A toy remote has two small trim buttons, each working a switch on the circuit board below it. At two per remote, 400,000 are needed a year. Heights are from the board's top face, on the switch's axis.

- Switch: a body 6 x 6 mm, 3.5 mm high, with a round 3.5 mm stem that ends at 9.5 mm. It moves 0.25 mm at 1.6 N.
- Housing: a round hole, 6.4 mm at the underside, which is at about 9.4 mm. The outer face is at about 11.3 mm.
- The next button's axis is 12 mm away.
- A fingertip must find the button without looking.
- It must not come out of the housing, even if its hold on the stem is lost.

The cap is one ABS moulding, pushed onto the stem before the housing closes. Its bore is 3.45 mm, 0.05 mm tight. That is less than the scatter of moulded sizes, so some caps will sit loose, and the shape has to allow for it.

A flange 7.4 mm across and 1 mm thick does this. It is 0.5 mm a side wider than the housing's hole. A loose cap can rise about 2.9 mm before the flange catches, and since the bore covers 4 mm of stem, it stays on.

The bore narrows to 2.3 mm at 9.5 mm, and this shoulder sets the cap's height on the stem. The flange's underside is then at 5.45 mm, almost 2 mm above the switch's body, so the travel is free.

The cap tapers from 6 to 5.8 mm, which leaves about 0.25 mm a side in the hole. It stands 1 mm proud, with a rounded edge and a dish 0.45 mm deep for the fingertip.

The model, in FreeCAD:

```python
"""Small key. Z runs up the switch's axis, and the board's top face is at Z = 19.05."""

import FreeCAD as App
import Part
from FreeCAD import Vector

TIGHT = 0.05
SMALL_KEY_D = 5.8
KEY_TOP = 31.3
KEY_FLANGE_Z = 24.5
LAMP_Z = 17.6
PAD_BOARD_Z = LAMP_Z + 0.25
PAD_BOARD_T = 1.2
TACT_H = 9.5
TACT_STEM = 3.5


def bore(d, z0, z1):
    return Part.makeCylinder(d / 2, z1 - z0, Vector(0, 0, z0))


d = SMALL_KEY_D

stem = PAD_BOARD_Z + PAD_BOARD_T + TACT_H
section = [(0, KEY_FLANGE_Z), (d / 2 + 0.8, KEY_FLANGE_Z), (d / 2 + 0.8, KEY_FLANGE_Z + 1), (d / 2 + 0.1, KEY_FLANGE_Z + 1), (d / 2, KEY_TOP), (0.38 * d, KEY_TOP), (0.25 * d, KEY_TOP - 0.35), (0, KEY_TOP - 0.45)]
outline = Part.makePolygon([Vector(x, 0, z) for x, z in section + section[:1]])
cap = Part.Face(outline).revolve(Vector(0, 0, 0), Vector(0, 0, 1), 360)

# Outer rim of the top
rim = [e for e in cap.Edges
       if isinstance(e.Curve, Part.Circle)
       and abs(e.Curve.Radius - d / 2) < 1e-4
       and abs(e.Curve.Center.z - KEY_TOP) < 1e-4]
cap = cap.makeFillet(0.5, rim)

cap = cap.cut(bore(TACT_STEM - TIGHT, KEY_FLANGE_Z, stem))
cap = cap.cut(bore(TACT_STEM - 1.2, stem, KEY_TOP - 1.9))

result = cap
Part.show(result)
```
